Drawout breakers are earthed through copper shoes in their cells. This part joins the shoes of one stack to the earth bus at the rear of the switchgear.

- Datum: stack's middle (x), door faces (y), floor (z); mm.
- Up to three shoes, 40 wide and 8 thick, end at x -170, y 655. Their undersides are at z 665.3, 1198.7 and 1732.1.
- Earth bus: top face at z 49, with an M12 bolt at x -170, y 1952.
- Upright room behind the shoes: from the wall at y 643 to insulating combs at y 675. M6 bolt ends at x -160 stand out from the wall to y 650. At each breaker, bare 480 V bars pass rearward at x -132 to -122.
- Rearward it passes a barrier at y 1306 to 1318, through a notch at x -196 to -144, up to z 65.
- Current: 5 A in a first earth fault. In a second, on another phase, an estimated 45 kA peak until a fuse clears within half a cycle (8.3 ms).
- 400 a year.

An earth path should have few joints, so one bar runs all the way: 1703 mm up behind the wall and 1322 mm back to the earth bus. It is 40 x 6 mm flat ETP copper, bent once to an inside radius of 15 mm and drilled.

- **Width:** 40 mm, the same as the shoes, so each can be brazed across its whole end. The bar goes on 12 mm above the top shoe, which leaves room for the solder.
- **Section:** 240 mm². Even if the full 45 kA lasted 8.3 ms, the copper would warm by only (45,000/240)² × 0.0083 × 0.005 = 1.5 K. The peak is an estimate to be confirmed.
- **Place:** the upright leg fills y 655 to 661, 12 mm behind the wall, 5 mm behind the bolt ends and 14 mm before the combs. Its edge at x -150 leaves 18 mm of air to the live bars, which must hold in the switchgear's 2.2 kV withstand test. The foot lies flat on the earth bus and passes 10 mm under the top of the barrier's notch.
- **Bolt hole:** 13.5 mm for M12, 25 mm from the end.

The part in CadQuery (millimetres):

```python
"""Ground riser. From the ground bus forward and, along its own x, up behind the wall; the cells' shoes are brazed to it.
The origin is at x -170, y 655, z 49 from the brief's datum: level with the bus's top face, in line with the shoes' ends."""

import cadquery as cq

FRAME_H = 2330
MID_Z = FRAME_H / 2
FRAME_T = 3
CLEAR_12 = 13.5
TIE_H = 40
TIE_Y = (72, 985, 2000)
CELL_PITCH = 533.4
DOOR_H = 486
STRIP_H = 40
GAP = (CELL_PITCH - DOOR_H - STRIP_H) / 2
STRIP_Z = [MID_Z + k * CELL_PITCH for k in range(-2, 3)]  # levels of the joints under and over the doors
CELL_Z = dict(zip("DCBA", (z + STRIP_H / 2 + GAP for z in STRIP_Z)))  # lower edges of the doors
SHELF_Z = 10
WALL_Y = 640
SHOE_W = 40
STAB_BEND_R = 15
GROUND_T = 6
GROUND_Y = TIE_Y[2] - 25
GROUND_Z = FRAME_T + TIE_H
GROUND_BOLT_Y = GROUND_Y - 23
GROUND_RISER_Y = WALL_Y + 15

RISER_X = CELL_Z["A"] + SHELF_Z + 20 - GROUND_Z - GROUND_T
RISER_Y = GROUND_BOLT_Y + 25 - GROUND_RISER_Y
BEND_END = GROUND_T + STAB_BEND_R  # where the bend runs into the straight legs

riser = (
    cq.Workplane("XY")
    .moveTo(BEND_END, 0)
    .lineTo(RISER_X, 0)
    .lineTo(RISER_X, GROUND_T)
    .lineTo(BEND_END, GROUND_T)
    .tangentArcPoint((GROUND_T, BEND_END), relative=False)
    .lineTo(GROUND_T, RISER_Y)
    .lineTo(0, RISER_Y)
    .lineTo(0, BEND_END)
    .tangentArcPoint((BEND_END, 0), relative=False)
    .close()
    .extrude(SHOE_W / 2, both=True)
)

bolt_hole = (
    cq.Workplane("YZ")
    .center(GROUND_BOLT_Y - GROUND_RISER_Y, 0)
    .circle(CLEAR_12 / 2)
    .extrude(GROUND_T)
)

result = riser.cut(bolt_hole)
```
